- Carries a petrol leaf blower on a wearer's back, stands it on the ground, and gives a hand a hold for carrying it. 30,000 a year.
- Datum: ground, centreline, rear edge of the base; x right, y toward the wearer, z up.
- Engine and fan, 9 kg, on three M6 rubber mounts: two upright at x ±157, y 150, seat z 30; one pointing rearward at x 0, z 375, seat y 280.
- Fuel tank, 1.9 kg full, on a flat at z 30; M6 screws from below at x ±72, y 68.
- Two fan guards against a plane at y 334; 4.8 mm screws at (x, z) ±40, 316; ±95, 215; ±40, 114. They reach x ±104, with 8 mm free between them.
- Back cushion, z 122 to 436, on seven push clips.
- Webbing, 38 mm: upper ends at x ±40, z 511, each looped round an 11 mm wide plastic anchor that lies behind the back plate, across a slot, with a 2.5 mm tab pressed into each end of the slot; lower ends, gathered to 20 mm, at the sides near y 326, z 31. 200 N each.
- Outdoors, -10 to 40 °C; 10 g shocks in a van.

Everything hangs behind the wearer, so the frame is an L: a shelf at z 30 and a back plate at y 334, joined by a large curve. I mould it in one piece in PP, as an impact copolymer for cold knocks, with 4 mm walls.

The shelf wants to bend down at its rear. Ribs under it, up to 24 mm deep, run front to back, with one cross rib in front of the lower mounts and one behind. Three gussets tie shelf to back plate: one in the 8 mm gap between the guards, and one beside each guard at x ±107. They are 4.6 mm thick at the plate and thin out for draft.

A hollow tower brings the upper mount's seat rearward to y 280. The M6 holes for mounts and tank are 9.9 mm wide, to take pressed-in steel limiters, so the screws do not squeeze plastic. The hand hole sits at the top, below two 44 x 5 mm strap slots. Eyes in the side walls take the lower straps. Arches under the base leave separate feet.

The part in CadQuery (millimetres):

```python
"""Frame."""

from math import atan2, copysign, hypot, radians, tan
import cadquery as cq

XY, XZ, YZ = (cq.Plane.named(name) for name in ("XY", "XZ", "YZ"))
SIDES = (1, -1)
DRAFT = 1
SLIGHT = 0.6
CLEAR = 5.5
M6_CLEAR = 6.6
LIMITER = (M6_CLEAR, 10, 4)  # steel compression limiter (bore, diameter, length): M6 screws tighten on it, and not on the plastic
LIMITER_HOLE = LIMITER[1] - 0.08
FAN_Y, CRANK_Z = 200, 215
FRAME_WALL, BASE_Z, BACK_Y, CORNER_R = 4, 30, 334, 75
BASE = [(161, 0, 28), (166, 262)]
EAR = [(150, 72), (201, 132, 30), (201, 170, 30), (169, 205), (169, 240), (150, 240)]
CHEEK = [(169, 52, 20), (112, 150)]
BACK = [(112, 60), (112, 395, 80), (90, 524, 52)]
WING = [(341, [(117, 70), (117, 380), (100, 403)]), (353, [(141, 70), (141, 353), (101, 407)]), (400, [(174, 70), (174, 357), (102, 411)])]
FRAME_SIDE = [(-5, 0), (324, 0), (366, 45), (366, 355), (354, 420), (354, 540), (-5, 540)]
HAND_HOLE = [(66, 446, 24), (84, 490, 15)]
FOOT_X, FOOT_Y, FRONT_FOOT_Y, RIB_X, RIB_END = 93, 77, 250, 135, 296
RIBS, RIB_FROM = (32, 64), 90  # ribs and gussets carry the shelf when the blower is worn
SPINE_RIB = [(190, BASE_Z - 1), (282, 85, 40), (282, 170, 200), (305, 354), (BACK_Y + 2, 354), (BACK_Y + 2, BASE_Z - 1)]
SIDE_RIB, SIDE_RIB_X = [(200, BASE_Z - 1), (284, 85, 40), (290, 150, 200), (BACK_Y + 6, 360), (BACK_Y + 6, BASE_Z - 1)], 107
STRAP_TOP = (40, 511)
STRAP_SLOT = (44, 5)
STRAP_EYE, EYE_X, GATHER_W = (326, 31), (166, 172.5), 20  # the lower strap is gathered through an eye at (y, z) in the side wall, which lies between these x
ANCHORS = [cq.Plane.named("XZ", (s * STRAP_TOP[0], BACK_Y, STRAP_TOP[1])) for s in SIDES]
CLIPS = [(s * x, z) for s in SIDES for x, z in ((40, 140), (84, 345), (40, 356))] + [(0, 418)]
GUARD_SCREWS = [(40, 101), (95, 0), (40, -101)]
DAMPER_H = 20
TOWER_D = 44
DAMPER_X, DAMPER_Y, TOP_DAMPER_Y, TOP_DAMPER_Z = 157, 150, 160, 60
TANK_SCREWS = [(s * 72, 68) for s in SIDES]


def slope(angle):
    return tan(radians(angle))


def both(points):
    """The right half of an outline, and its mirror image."""
    return points + [(-x, *rest) for x, *rest in reversed(points)]


def oblong(length, width, r=0, at=(0, 0)):
    x, y, *_ = at
    return [(x + a * length / 2, y + b * width / 2, r) for a, b in ((1, -1), (1, 1), (-1, 1), (-1, -1))]


def outline(points, inset=0):
    """A closed outline through corners (x, y) or (x, y, radius), moved in by inset."""
    at = [cq.Vector(p[0], p[1], 0) for p in points]
    turn = copysign(1, sum(a.cross(b).z for a, b in zip(at, at[1:] + at[:1])))
    corners = []
    for before, here, after, point in zip(at[-1:] + at, at, at[1:] + at[:1], points):
        a, b = (here - before).normalized(), (after - here).normalized()
        bend = atan2(a.cross(b).z, a.dot(b))
        here = here + cq.Vector(0, 0, turn).cross(a + b) * (inset / (1 + a.dot(b)))
        if any(point[2:]):
            r = max(point[2] - inset * copysign(1, bend * turn), 0.5)
            t = r * tan(abs(bend) / 2)
            corners.append((here - a * t, here + (b - a).normalized() * (hypot(r, t) - r), here + b * t))
        else:
            corners.append((here,))
    edges = []
    for corner, after in zip(corners, corners[1:] + corners[:1]):
        if len(corner) == 3:
            edges.append(cq.Edge.makeThreePointArc(*corner))
        edges.append(cq.Edge.makeLine(corner[-1], after[0]))
    return cq.Wire.assembleEdges(edges)


def prism(points, z0, z1, draft=DRAFT, inset=0, on=XY):
    """The outline at z0, extruded to z1; it narrows by the draft, or widens if that is negative."""
    if draft < 0:
        return prism(points, z1, z0, -draft, inset + abs(z1 - z0) * slope(draft), on)
    faces = [cq.Face.makeFromWires(outline(p, inset)) for p in (points, points[::-1])]
    face = max(faces, key=lambda f: f.normalAt().z)
    solid = cq.Solid.extrudeLinear(face, cq.Vector(0, 0, abs(z1 - z0)), draft)
    if z1 < z0:
        solid = solid.mirror("XY")
    return cq.Workplane(obj=solid.moved(on.location * cq.Location(cq.Vector(0, 0, z0))))


def pin(d, z0, z1, at=(0, 0), draft=SLIGHT, on=XY):
    """A round boss or hole of diameter d at z0, drafted toward z1."""
    foot, way, length = cq.Vector(at[0], at[1], z0), cq.Vector(0, 0, copysign(1, z1 - z0)), abs(z1 - z0)
    if draft:
        solid = cq.Solid.makeCone(d / 2, d / 2 - length * slope(draft), length, foot, way)
    else:
        solid = cq.Solid.makeCylinder(d / 2, length, foot, way)
    return cq.Workplane(obj=solid.moved(on.location))


def lofted(rows, on=XY):
    """Straight blends through rows of (z, outline, inset)."""
    wires = [outline(points, inset).moved(cq.Location(cq.Vector(0, 0, z))) for z, points, inset in rows]
    return cq.Workplane(obj=cq.Solid.makeLoft(wires, True).moved(on.location))


def together(parts):
    """Several parts on one workplane, to be joined or cut in one go."""
    return cq.Workplane().newObject([part.val() for part in parts])


def frame_body(inset):
    """The frame as a solid; it runs on below the floor and to the front, where it is open."""
    top, back = BASE_Z - inset, BACK_Y + inset
    tower_y = FAN_Y + TOP_DAMPER_Z + DAMPER_H + inset
    base = prism(both(BASE), top, -5, SLIGHT * (1 - inset), inset).faces(">Z").edges().fillet(5 - inset)
    corner = [(236 + inset, -5), (236 + inset, top), (back, top, CORNER_R + inset), (back, 160), (400, 160), (400, -5)]
    cheeks = prism(both([(168.4 + inset * 0.3, -5)] + CHEEK), -230, -400, -1.5, inset, XZ)
    plate = prism(both(BACK), -back, -400, -4, inset, XZ).faces("<Y").edges().fillet(9 - inset)
    return (
        base
        .union(prism(corner, -200, 200, 0, on=YZ).intersect(cheeks))
        .union(plate)
        .union(lofted([(-y - inset * 0.9, both(points), inset * 0.7) for y, points in WING], XZ))
        .union(pin(TOWER_D - 2 * inset, -tower_y, -back - 5, (0, CRANK_Z + TOP_DAMPER_Y), -4, XZ))
        .cut(prism(both(HAND_HOLE), -BACK_Y + 1, -402, 3, -inset, XZ))
    )


def frame_arches():
    """What is left open between the feet."""
    rear = prism([(FOOT_X, -1), (FOOT_X - 9, 18, 8), (9 - FOOT_X, 18, 8), (-FOOT_X, -1)], 5, -FRAME_WALL - 4, 0, on=XZ)
    side = [(FOOT_Y, -1), (FOOT_Y + 20, BASE_Z - FRAME_WALL, 6), (FRONT_FOOT_Y - 48, BASE_Z - FRAME_WALL, 6), (FRONT_FOOT_Y, -1)]
    return [rear] + [prism(side, s * (RIB_X + 10), s * 220, 0, on=YZ) for s in SIDES]


def strap_slots():
    """A slot for the upper end of each strap; the tabs of its anchor are pressed into its ends."""
    return [prism(oblong(*STRAP_SLOT, 0.8), 0, -30, 0, on=place) for place in ANCHORS]


def strap_eyes():
    return [prism(oblong(7, GATHER_W + 4, 2, STRAP_EYE), s * (EYE_X[0] - 3), s * 260, -DRAFT, on=YZ) for s in SIDES]


def base_holes():
    return [pin(LIMITER_HOLE, BASE_Z - FRAME_WALL - 2, BASE_Z, at, 0) for at in TANK_SCREWS + [(s * DAMPER_X, DAMPER_Y) for s in SIDES]]


def frame_gussets(middle):
    """Ribs from the shelf up the back plate, between the guards and beside them."""
    ribs = [(0, SPINE_RIB)] + [(s * SIDE_RIB_X, SIDE_RIB) for s in SIDES]
    return [
        prism(side, x - 5, x + 5, 0, on=YZ)
        .intersect(prism(oblong(4.6, 800, at=(x, 0)), -BACK_Y - 7, -180, 0.51, on=XZ))
        .cut(middle)
        for x, side in ribs
    ]


under = BASE_Z - FRAME_WALL
middle = frame_body(FRAME_WALL / 2)  # ribs and gussets end halfway through the wall

frame = frame_body(0).cut(frame_body(FRAME_WALL)).cut(together(frame_arches()))
frame = frame.union(together([prism([(s * x, *rest) for x, *rest in EAR], BASE_Z, under, 3) for s in SIDES]))

ribs = [(oblong(3.6, 42, at=(s * (FOOT_X + 2), 23)), -1) for s in SIDES]  # the feet's inner walls
ribs += [(oblong(3.2, RIB_END - 2, at=(s * x, RIB_END / 2 + 1)), z) for s in SIDES for x, z in ((FOOT_X + 2, 2), (RIB_X, 11))]
ribs += [(oblong(3.2, RIB_END - RIB_FROM, at=(s * x, (RIB_END + RIB_FROM) / 2)), 2) for s in SIDES for x in RIBS]
ribs += [(oblong(2 * x, 3.2, at=(0, DAMPER_Y + s * 15)), z) for s in SIDES for x, z in ((RIB_X, 2), (DAMPER_X + 3, 13))]
frame = frame.union(together([prism(points, z, 45, -1.3, 0.5).intersect(middle) for points, z in ribs]))
frame = frame.union(together(frame_gussets(middle)))

frame = frame.intersect(prism(FRAME_SIDE, -220, 220, 0, on=YZ))
frame = frame.cut(together(base_holes() + strap_eyes()))
holes = [(CLEAR, (s * x, CRANK_Z + y)) for s in SIDES for x, y in GUARD_SCREWS] + [(6, at) for at in CLIPS]
frame = frame.cut(together([pin(d, 1 - BACK_Y, -BACK_Y - FRAME_WALL - 1, at, 0, XZ) for d, at in holes] + strap_slots()))
frame = frame.cut(pin(LIMITER_HOLE, -FAN_Y, -BACK_Y, (0, CRANK_Z + TOP_DAMPER_Y), 0, XZ))

result = frame
```
